Service cover behind a furnace's 208 V electrics. Fitters take it off with a tool and set it aside. Distances are from the furnace's left wall, heights from the floor.

- Frame: flat rear plane, with posts at 0 to 40 and 1,332 to 1,372 mm, a lower rail up to 345 mm and an upper rail from 755 to 795 mm.
- M5 threads: at 20 and 1,352 mm, 380 and 730 mm high; at 686 mm, 765 mm high.
- Another panel starts at 776 mm. The neighbouring cabinet starts at 1,372 mm. The loader box's rear cover lies in the same plane as this panel, from 345 to 482 mm high, and ends at 0 mm.
- Two fans draw air in through finger-proof grilles 112 mm across, centred at 200 and 440 mm, 560 mm high. The grilles' plate lies 1 mm inside the frame's plane. Its screw heads, 7.6 mm wide and 2.2 mm high, sit on 105 mm squares.
- An interlock's plunger must be pressed level with the frame's plane, at 140 mm, 354 mm high. Released, it opens the contactor; the terminals of the works' cable, behind this panel, stay live.
- Indoors; 20 a year.

The panel must close the bay, let two fans breathe and come off quickly. It is a flat sheet of 304, 1.5 mm thick and 1,368 × 434 mm, laser cut and passivated. It needs no folds, because posts and rails back it along all four edges.

Nothing electrical is mounted on it, so no wire ties it to the furnace. It weighs just under 7 kg, which one fitter can lift away after undoing five screws. Their holes are 5.5 mm.

The air windows are 124 mm square. The grilles' screw heads stand further out than the sheet's inner face, so the openings have to clear them, and this size leaves 5.7 mm beside each head. The grilles behind remain as the guard.

The top edge stops 2 mm short of the next panel, and the right edge 2 mm short of the cabinet. The bottom edge laps the lower rail by 5 mm. The left edge stands at 2 mm, because the loader box's cover ends at 0 mm: without this gap, the two sheets would jam if either were slightly long or off its place. Plain sheet covers the plunger's place, so removing the panel releases the interlock. That opens only the contactor: the terminals of the works' cable stay live at 208 V. So a lightning-flash label, 100 mm wide, is stuck on the outside below the middle screw. It tells fitters to switch off and lock the works' supply first.

The model, in build123d:

```python
"""Lower rear panel.

Its origin lies on the frame's rear plane, 686 mm from the furnace's left wall and 775 mm above the floor.
x runs toward the left wall, y up, and z out of the furnace.
The warning label on its outer face, below the middle screw, isn't modelled.
"""

from functools import cache
from build123d import *

RIGHT = (1, 0, 0)
LEFT = (-1, 0, 0)
BACK = (0, 1, 0)
FURNACE_L = 1372
DEPTH = 508
CABINET_H = 1041
FOOT_H, STAND_H = 51, 254
STAND_TOP = FOOT_H + STAND_H
ROOF = STAND_TOP + CABINET_H
FACE = DEPTH / 2
MID_X = FURNACE_L / 2
SKIN = 1.5
CLEAR = {3: 3.4, 4: 4.5, 5: 5.5, 6: 6.6, 8: 9, 10: 11}
BAR = 40
POST_XS = (BAR / 2, FURNACE_L - BAR / 2)
BASE_TOP, BOX_TOP, DECK, FRAME_TOP = STAND_TOP + BAR, 483, 795, ROOF - SKIN
BASE_Z, LOW_Z, MID_Z, TOP_Z = (top - BAR / 2 for top in (BASE_TOP, BOX_TOP, DECK, FRAME_TOP))
FAN_XS = (200, 440)
FAN_Z = 560
FAN_WINDOW = 124


def facing(point, way, x_way=None):
    """A place whose z axis points the given way."""
    return Location(Plane(origin=point, x_dir=x_way or (BACK if way[0] else RIGHT), z_dir=way))


def seats(points, way):
    """Where screw heads bear; the heads look the given way."""
    return [facing(point, way) for point in points]


UPPER_REAR_AT, LOWER_REAR_AT = ([facing((MID_X, FACE, MID_Z), BACK, LEFT)] for _ in range(2))
LOWER_REAR_SEATS = seats([(x, FACE + SKIN, z) for x in POST_XS for z in (380, 730)] + [(MID_X, FACE + SKIN, MID_Z - 10)], BACK)
CUT = Mode.SUBTRACT
ON_BASE = (Align.CENTER, Align.CENTER, Align.MIN)


def block(x0, x1, y0, y1, z0, z1, mode=Mode.ADD):
    with Locations(((x0 + x1) / 2, (y0 + y1) / 2, (z0 + z1) / 2)):
        Box(abs(x1 - x0), abs(y1 - y0), abs(z1 - z0), mode=mode)


def pad(length, width, start, end, radius=0, at=((0, 0),), plane=Plane.XY, mode=Mode.ADD):
    """Rectangles on the plane, extruded from start to end."""
    with BuildSketch(plane.offset(start)) as outline:
        with Locations(*at):
            RectangleRounded(length, width, radius) if radius else Rectangle(length, width)
    extrude(outline.sketch, end - start, mode=mode)


def drill(places, screws, d, depth=12):
    """Holes under the screws, in the piece that stands at these places. Tapped holes have the thread's diameter."""
    with Locations(*[at.inverse() * screw * Pos(0, 0, -depth) for at in places for screw in screws]):
        Cylinder(d / 2, depth, align=ON_BASE, mode=CUT)


@cache
def make_lower_rear_panel():
    with BuildPart() as panel:
        block(2 - MID_X, MID_X - 2, BASE_TOP - MID_Z - 5, -1, 0, SKIN)  # 2 short of the cabinet and of the loader box's cover
        pad(FAN_WINDOW, FAN_WINDOW, 0, SKIN, 6, [(MID_X - x, FAN_Z - MID_Z) for x in FAN_XS], mode=CUT)
        drill(LOWER_REAR_AT, LOWER_REAR_SEATS, CLEAR[5])
    return panel.part


result = make_lower_rear_panel()
```
